A worm turns the bronze wheel of a positioning axis. Places run along the worm's axis from its point nearest the wheel's axis.

- Wheel: 84 teeth, right-hand, normal module 3, 20°, lead angle 3.47°, pitch Ø252.46, 24 mm wide; centres 151 mm apart.
- 785 N m at the wheel, both ways.
- Play at the teeth 0.03 mm. Wear must be taken up by moving the worm along its axis, up to 3 mm toward the plus end; the centres are fixed.
- Bearing pair, bore 20, at −100 to −72, held by an M20 × 1 nut, 6 mm wide.
- Lip seal Ø30 at 80 to 87; bearing, bore 25, at 90 to 105.
- Gear, bore 20, from 105 to 143, with a 6 × 6 × 28 key and an M6 end screw; or a coupling, its bore 20 from 109.5 to 142.5, which slides on a like key without the screw.
- It enters through a Ø60 bore.
- Oil bath. No thread grinder, and no cutting after a quench.
- 120 a year.

Moving an ordinary worm along its axis changes no play. This one has flanks of different lead, 1% above and below the mean 9.44 mm, so its groove widens toward the gear. Each millimetre of shift takes up 0.02 mm, and 3 mm takes up 0.06 mm.

The lead angle and centres fix the pitch diameter at 49.5 mm. The tips are at Ø55.5 and pass the Ø60 bore.

Since nothing can be cut after a quench, the worm is turned from steel sold at 450 HB. The seats are ground first. Each flank is then hard turned with its own lead, running on those seats, and polished. The flanks are softer than a case-hardened thread and will wear sooner.

The teeth push with 785 / 0.126 = 6.2 kN. That bends the Ø42.3 root by about 185 N m, or 25 MPa. The thread's ends are coned down to Ø38 necks.

CAD program (CadQuery, mm):

```python
"""Worm."""

from math import acos, cos, pi, radians, sin, tan
import cadquery as cq

FIT = 0.04  # half of it comes off the gear's seat
WORM_MODULE, WHEEL_TEETH, WORM_CENTRES, LEAD_ANGLE, PRESSURE_ANGLE = 3, 84, 151, 3.47, 20
WHEEL_D = WORM_MODULE * WHEEL_TEETH / cos(radians(LEAD_ANGLE))
WORM_D = 2 * WORM_CENTRES - WHEEL_D
WORM_LEAD = pi * WHEEL_D / WHEEL_TEETH
DUAL_LEAD = 0.01  # the flanks' leads are so much longer and shorter: each mm that the worm is shifted toward its gear takes up 0.02 of backlash
WORM_BACKLASH = 0.03  # as set cold; the bronze wheel takes most of it up when it is warm
WORM_LENGTH, THRUST_BEARING, THRUST_Z, RADIAL_Z = 76, (20, 47, 14), -72, 90
SHAFT_BEARING = (25, 52, 15)
GEAR_LENGTH = 38
GEAR_BORE = 20
KEY_WIDTH, KEY_DEPTH = 6, 3.5  # DIN 6885: width, depth in shaft
SHAFT_KEY_LENGTH = 28
SHAFT_SHORT = 0.5
SHAFT_D = 30
CHAMFER = 0.5

THRUST_END = THRUST_Z - 2 * THRUST_BEARING[2]
LOCK_THREAD = (20, 1)
WORM_ROOT_D, WORM_TIP_D, WORM_NECK_D = WORM_D - 2.4 * WORM_MODULE, WORM_D + 2 * WORM_MODULE, 38
STUB_Z = RADIAL_Z + SHAFT_BEARING[2]
STUB_END = STUB_Z + GEAR_LENGTH - SHAFT_SHORT


def worm_blank():
    """The turned piece, with every outward edge chamfered; the worm's ends are coned right down to its necks."""
    start, c = THRUST_END - 10, CHAMFER
    thrust, shaft, neck, tip = THRUST_BEARING[0] / 2, SHAFT_D / 2, WORM_NECK_D / 2, WORM_TIP_D / 2
    bearing, stub, groove = SHAFT_BEARING[0] / 2, (GEAR_BORE - FIT / 2) / 2, (LOCK_THREAD[0] - 1.6) / 2
    half, cone = WORM_LENGTH / 2, tip - neck
    points = [
        (0, start), (thrust - c, start), (thrust, start + c),
        (thrust, THRUST_END - 1.5), (groove, THRUST_END - 1.5), (groove, THRUST_END + 0.5), (thrust, THRUST_END + 0.5),
        (thrust, THRUST_Z), (shaft - c, THRUST_Z), (shaft, THRUST_Z + c),
        (shaft, THRUST_Z + 10), (neck - c, THRUST_Z + 10), (neck, THRUST_Z + 10 + c),
        (neck, -half), (tip, -half + cone), (tip, half - cone), (neck, half),
        (neck, RADIAL_Z - 14 - c), (neck - c, RADIAL_Z - 14), (shaft, RADIAL_Z - 14),
        (shaft, RADIAL_Z - c), (shaft - c, RADIAL_Z), (bearing, RADIAL_Z),
        (bearing, STUB_Z - c), (bearing - c, STUB_Z), (stub, STUB_Z),
        (stub, STUB_END - c), (stub - c, STUB_END), (0, STUB_END),
    ]
    return cq.Workplane("XZ").polyline(points).close().revolve(360, (0, 0, 0), (0, 1, 0))


def keyseat(d, z):
    """A DIN 6885 seat on the side of +x of a shaft, with its middle at z."""
    return (
        cq.Workplane("YZ", origin=(d / 2 - KEY_DEPTH, 0, z))
        .slot2D(SHAFT_KEY_LENGTH, KEY_WIDTH, 90)
        .extrude(8)
    )


def worm_flank(side):
    """Lead and angle of the flank on one side of the groove. Both flanks have the base pitch of the wheel."""
    return WORM_LEAD * (1 + side * DUAL_LEAD), acos(cos(radians(PRESSURE_ANGLE)) / (1 + side * DUAL_LEAD))


def flank_z(side, d, turn=0):
    """Where that flank lies at a diameter, on the side of the wheel, so many turns from the middle of the worm."""
    (lead, angle), mean, r = worm_flank(side), radians(PRESSURE_ANGLE), WHEEL_D / 2
    half_groove = ((WORM_LEAD / 4 + WORM_BACKLASH / 2 + r * (angle - mean)) * cos(mean) - r * (sin(angle) - sin(mean))) / cos(angle)
    return turn * lead + side * (half_groove + (d - WORM_D) / 2 * tan(angle))


def worm_groove(turn):
    """One turn of the groove, which widens toward the gear."""
    corners = ((WORM_ROOT_D, -1), (WORM_ROOT_D, 1), (WORM_TIP_D + 1, 1), (WORM_TIP_D + 1, -1))
    ends = [
        cq.Workplane("XZ").polyline([(-d / 2, flank_z(side, d, k)) for d, side in corners]).close().val()
        for k in (turn, turn + 1)
    ]
    helix = cq.Wire.makeHelix(WORM_LEAD, WORM_LEAD, WORM_D / 2, cq.Vector(0, 0, turn * WORM_LEAD))
    helix = helix.rotate(cq.Vector(0, 0, 0), cq.Vector(0, 0, 1), 180)
    return cq.Solid.sweep_multi(ends, helix, makeSolid=True, isFrenet=True)


turns = int(WORM_LENGTH / 2 / WORM_LEAD) + 1
worm = worm_blank()
for turn in range(-turns, turns):
    worm = worm.cut(cq.Workplane(obj=worm_groove(turn)), clean=False)
worm = worm.cut(keyseat(GEAR_BORE, STUB_END - 18), clean=False)

# end screw: M6, 17 of thread in a hole 20 deep
worm = worm.faces(">Z").workplane(origin=(0, 0, STUB_END)).cboreHole(5, 6, 17, 20)

result = worm
```
